A robot cleans pool floors with a finned rubber sleeve on its left front roller. The sleeve must loosen dirt and lead it to the robot's middle, because the suction slot behind is 180 mm wide and the two front sleeves together sweep 262.

Measure z outward from the robot's middle. The drum under the sleeve runs from z 1 to 131 and widens from 54 to 57 mm. It has four keys, 5 mm wide at the outer end and 1 mm high, from z 21 outward. The sleeve must grip it without glue and come off for replacement.

The axis runs 45 mm above the floor. Seen from outside on the left, the roller turns anticlockwise at 60 rpm as the robot moves forward. The fins should touch the floor but lift no weight: 1 N or so. Chlorinated water; tiles and liner must not be scratched. 20,000 a year.

Fins that bend need height and softness, so I use TPE of 55 Shore A on a 62 mm tube, with fins 16 mm high. Their tips run at a radius of 47 mm and bend by 2 mm on the floor. They taper from 1.6 to 1 mm, which keeps the pressure near 1 N by estimate.

There are twenty rows. Each trails by 47 degrees from the outer end to the middle, which slants the tips by about 16 degrees. The outer end meets the floor first, so the fin pushes dirt inward as well as back. The slant runs the whole length because dirt most needs to move in at the outer end: the slot ends 90 mm from the middle and the sleeve at 131, and a row that ran straight over those 41 mm would push their dirt only back, past the slot's end. Slits of 1.5 mm cut the rows into tabs 18.6 mm apart, so that each follows the floor alone. Neighbouring rows are slit half a tab apart, so no strip of floor is missed.

The bore is 0.6 mm smaller than the drum on the radius, and the rubber grips by its stretch; four grooves take the keys.

The mould has a core pin and four radial slides. The fins furthest from a slide's line of draw bend as it withdraws.

CAD program (build123d, mm):

```python
"""Left sleeve."""

import math
from functools import cache
from build123d import *

DRAFT = 1.0
BRUSH_R = 47
SLEEVE_R = 31
SLEEVE_FROM, SLEEVE_TO = 1, 131
FIN_ROWS = 20
FIN = (1.6, 1)
TAB, SLIT = 18.6, 1.5
KNEES, CHEVRON = (SLEEVE_TO, SLEEVE_TO), 47  # both kinds of row slant from the outer end, and climb by this angle to the middle
CORE_R = 28.5
CORE_DRAFT = 0.65
CORE_KEYS = 4
STRETCH = 0.6  # by which the cores stretch their sleeves, on the radius


def lean(height, draft=DRAFT):
    """How far a drafted face moves in over that height."""
    return abs(height) * math.tan(math.radians(draft))


def inset(points, by):
    """An outline moved inward in plan; heights stay."""
    flat = [Vector(p[0], p[1]) for p in points]
    way = math.copysign(1, sum(a.cross(b).Z for a, b in zip(flat, flat[1:] + flat[:1])))
    moved = []
    for k, point in enumerate(points):
        a, b = ((q - p).normalized() for p, q in ((flat[k - 1], flat[k]), (flat[k], flat[(k + 1) % len(flat)])))
        step = Vector(-a.Y - b.Y, a.X + b.X) * (way * by / (1 + a.dot(b)))
        moved.append((point[0] + step.X, point[1] + step.Y, *point[2:]))
    return moved


def outline(points, z, radius=0):
    """A level wire through the points, with rounded corners."""
    corners = [(x, y, z) for x, y in points]
    wire = Wire.make_polygon(corners)
    return Face(wire).fillet_2d(radius, wire.vertices()).outer_wire() if radius > 0 else wire


def rectangle(x0, x1, y0, y1):
    return [(x0, y0), (x1, y0), (x1, y1), (x0, y1)]


def Turned(*profile, mode=Mode.ADD):
    """A profile of (radius, z) revolved about the z axis."""
    section = Face(Wire.make_polygon([(r, 0, z) for r, z in profile]))
    return BasePartObject(Solid.revolve(section, 360, Axis.Z), mode=mode)


def Post(d, root, tip, draft=DRAFT, mode=Mode.ADD):
    """A round boss or core pin: d across at its root, and narrower by the draft at its tip."""
    return Turned((0, root), (d / 2, root), (d / 2 - lean(tip - root, draft), tip), (0, tip), mode=mode)


def Pad(points, root, tip, radius=0, draft=DRAFT, mode=Mode.ADD):
    """An outline raised from root to tip with draft: a rib, a wall or, subtracted, a pocket."""
    by = lean(tip - root, draft)
    ends = [outline(points, root, radius), outline(inset(points, by), tip, radius and max(radius - by, 0.3))]
    solid = Solid.make_loft(ends, ruled=True) if draft else Solid.extrude(Face(ends[0]), (0, 0, tip - root))
    return BasePartObject(solid, mode=mode)


def core_radius(z):
    return CORE_R - lean(SLEEVE_TO - z, CORE_DRAFT)


def core_outside(grow=0.0):
    """The roller core's tapered drum with its drive keys."""
    with BuildPart() as drum:
        Turned((0, SLEEVE_FROM), *((core_radius(z) + grow, z) for z in (SLEEVE_FROM, SLEEVE_TO)), (0, SLEEVE_TO))
        with PolarLocations(0, CORE_KEYS):
            Pad(rectangle(CORE_R - 5, CORE_R + 1 + grow / 2, -2.5 - grow / 10, 2.5 + grow / 10), SLEEVE_TO, SLEEVE_FROM + 20, draft=CORE_DRAFT)
    return drum.part


def fin_row(tip, thick, climb, first, knee):
    """One row of flat tabs, whose tips follow the chevron; first is where its first slit lies."""
    slits = [z for k in range(8) if (z := SLEEVE_FROM + first + k * TAB) < SLEEVE_TO - 5]
    section = Face(Wire.make_polygon([(SLEEVE_R - 0.8, -thick[0] / 2), (tip, -thick[1] / 2), (tip, thick[1] / 2), (SLEEVE_R - 0.8, thick[0] / 2)]))
    turn, tabs = lambda z: -climb * max(1 - z / knee, 0), []
    for low, high in zip([SLEEVE_FROM + 0.3, *(z + SLIT / 2 for z in slits)], [*(z - SLIT / 2 for z in slits), SLEEVE_TO - 0.3]):
        slant, middle = math.atan2(tip * math.radians(turn(high) - turn(low)), high - low), (low + high) / 2
        length = (high - low) / math.cos(slant)
        tabs.append(Location((0, 0, middle), turn(middle)) * Rot(-math.degrees(slant), 0, 0) * Solid.extrude(Pos(0, 0, -length / 2) * section, (0, 0, length)))
    return tabs


def sleeve(tip, thick, climb):
    with BuildPart() as brush:
        Post(2 * SLEEVE_R, SLEEVE_FROM, SLEEVE_TO, draft=0)
        add(core_outside(-STRETCH), mode=Mode.SUBTRACT)
        rows = [fin_row(tip, thick, climb, first, knee) for first, knee in zip((TAB, TAB / 2), KNEES)]
        add([Rot(0, 0, (k + 0.5) * 360 / FIN_ROWS) * tab for k in range(FIN_ROWS) for tab in rows[k % 2]], clean=False)
    return brush.part


@cache
def make_left_sleeve():
    return sleeve(BRUSH_R, FIN, CHEVRON)


result = make_left_sleeve()
```
